Top fitting of a robot's mast: it carries a tilting 0.8 kg screen. Build 1,000 a year.

Datum: the upper end of the mast tube, on its axis; z up, the screen toward -y.
- Tube: 42 mm outside, bored to 38.5 mm for 26 mm. A 4.5 mm hole in its wall lies at z -12, on the +y side.
- Hinge: an M6 bolt along x at z 26. Two steel brackets swing on it. Their inner faces lie at x ±16.6, with a 1.6 mm friction washer, 18 mm across, inside each. They reach 18 mm from the bolt.
- End stop: a 4 mm pin along x at y 11.1, z 21.4, which stands out on both sides into the brackets' slots.
- The screen's cable runs through the part. It is threaded in from above, the small plug at its lower end first; they need a 10 mm round way.
- Clamping force 1,100 N. A hand pushes with 30 N, 115 mm from the bolt.
- In plain view.

The head joins a round tube to a flat hinge, so it starts as a turned bar of 6061-T6. The plug, 38.4 mm across and 25 mm long, slides into the tube's bore. The shoulder above it is 42 mm, flush with the tube. One M4 thread at z -12 holds it.

Two milled flats leave a tongue 30 mm thick, which fills the space between the washers. The flats start at z 3, while the brackets swing down to z 8, so they clear the step by 5 mm. The washers bear fully on the flats.

The 6.1 mm hinge bore and the 4 mm pin hole are drilled and reamed in one jig, since their distance sets the ends of the tilt. The push gives 30 N x 115 mm / 12 mm = 288 N on the pin, or 2.4 MPa in its hole.

The 10 mm cable way runs the whole length at y -11. It passes 3 mm from the hinge bore. Both its mouths are rounded by 1 mm, since the cable bends over the upper one as the screen tilts, and would chafe on a sharp edge. The part is anodised grey.

The model, in build123d:

```python
"""Mast head."""

import math
from build123d import *

SIDES = (1, -1)  # right (+x), left


def polar(r, angle):
    """A place on the plan, at an angle from the screen side (-y) toward +x."""
    return r * math.sin(math.radians(angle)), -r * math.cos(math.radians(angle))


def both(*places):
    """The places, and their mirror images on the left."""
    return [(side * x, y) for side in SIDES for x, y in places]


PLUG_WAY = 10
WAY_ROUND = 1  # radius at both mouths of the cable way
INNER_D = 42
INNER_SEAT = 38.5
INNER_Z = (586, 930)
HINGE_Z = 956
TILT_RANGE = 45
HEAD_W, HEAD_TOP, HEAD_PLUG_L, HEAD_WAY, HEAD_SCREW_Z, CHEEK_R, STOP_PIN_R = 30, 42, 25, (PLUG_WAY, -11), -12, 18, 12
HINGE_BORE, HEAD_TAP_DEPTH, HEAD_HINGE = 6.1, 14, HINGE_Z - INNER_Z[1]
HEAD_FLAT_Z = HEAD_HINGE - CHEEK_R - 5
STOP_PIN = polar(STOP_PIN_R, 90 - TILT_RANGE / 2)  # y and z from the hinge
FRONT, RIGHT = Plane.XZ, Plane.YZ  # depths on these run toward -y and +x
CUT = Mode.SUBTRACT


def draw(sketch, z0, z1, draft=0, on=Plane.XY, mode=Mode.ADD):
    """Extrudes a sketch from z0 to z1 along a plane's normal; with draft it narrows toward z1."""
    with BuildPart() as feature:
        extrude(sketch, amount=abs(z1 - z0), dir=(0, 0, 1), taper=draft)
        if z1 < z0:
            mirror(about=Plane.XY, mode=Mode.REPLACE)
    add(on.offset(z0).location * feature.part, mode=mode)


def rod(d, z0, z1, at=((0, 0),), draft=0, on=Plane.XY, mode=Mode.ADD):
    """Round bosses of diameter d at z0."""
    with BuildSketch() as sketch, Locations(*at):
        Circle(d / 2)
    draw(sketch.sketch, z0, z1, draft, on, mode)


def hole(d, z0, z1, at=((0, 0),), draft=0, on=Plane.XY):
    rod(d, z0, z1, at, draft, on, CUT)


def slab(w, h, r, z0, z1, at=((0, 0),), draft=0, on=Plane.XY, mode=Mode.ADD, turn=0):
    """Pads of w by h at z0 with corner radius r; at half the height they are oval."""
    with BuildSketch() as sketch, Locations(*at):
        if 2 * r >= h:
            SlotOverall(w, h, rotation=turn)
        elif r:
            RectangleRounded(w, h, r, rotation=turn)
        else:
            Rectangle(w, h, rotation=turn)
    draw(sketch.sketch, z0, z1, draft, on, mode)


def pocket(w, h, r, z0, z1, at=((0, 0),), draft=0, on=Plane.XY, turn=0):
    slab(w, h, r, z0, z1, at, draft, on, CUT, turn)


def outline(points):
    """A closed sketch through points (x, y) or (x, y, corner radius)."""
    with BuildSketch() as sketch:
        Polygon(*(p[:2] for p in points), align=None)
        for x, y, radius in (p for p in points if len(p) > 2):
            fillet(sketch.vertices().sort_by_distance((x, y, 0))[0], radius)
    return sketch.sketch


def spin(points, at=((0, 0),), on=Plane.XY, mode=Mode.ADD):
    """Revolves a half section of points (radius, z) about z."""
    with BuildPart() as feature:
        revolve(Plane.XZ * outline(points), Axis.Z)
    add([on.location * Pos(x, y) * feature.part for x, y in at], mode=mode)


def head_section():
    rim, plug = INNER_D / 2, (INNER_SEAT - 0.1) / 2
    return [(0, -HEAD_PLUG_L), (plug - 1, -HEAD_PLUG_L), (plug, 1 - HEAD_PLUG_L), (plug, 0), (rim, 0), (rim, HEAD_TOP - 2), (rim - 2, HEAD_TOP), (0, HEAD_TOP)]


def blind_holes(d, z0, z1, at=((0, 0),), on=Plane.XY):
    """Tapped holes from z0 to z1 that end in the drill's point."""
    spin([(0, z0), (d / 2, z0), (d / 2, z1), (0, z1 + math.copysign(0.15 * d, z1 - z0))], at, on, CUT)


with BuildPart() as head:
    spin(head_section())
    pocket(10, INNER_D, 0, HEAD_FLAT_Z, HEAD_TOP, both((HEAD_W / 2 + 5, 0)))
    hole(HINGE_BORE, -HEAD_W, HEAD_W, [(0, HEAD_HINGE)], on=RIGHT)
    hole(4, -HEAD_W, HEAD_W, [(STOP_PIN[0], HEAD_HINGE + STOP_PIN[1])], on=RIGHT)
    hole(HEAD_WAY[0], -HEAD_PLUG_L, HEAD_TOP, [(0, HEAD_WAY[1])])
    fillet([e for e in head.edges().filter_by(GeomType.CIRCLE) if abs(e.radius - HEAD_WAY[0] / 2) < 0.01], WAY_ROUND)  # the cable bends over the upper mouth
    blind_holes(4, -INNER_D / 2, HEAD_TAP_DEPTH - INNER_D / 2, [(0, HEAD_SCREW_Z)], FRONT)

result = head.part
```
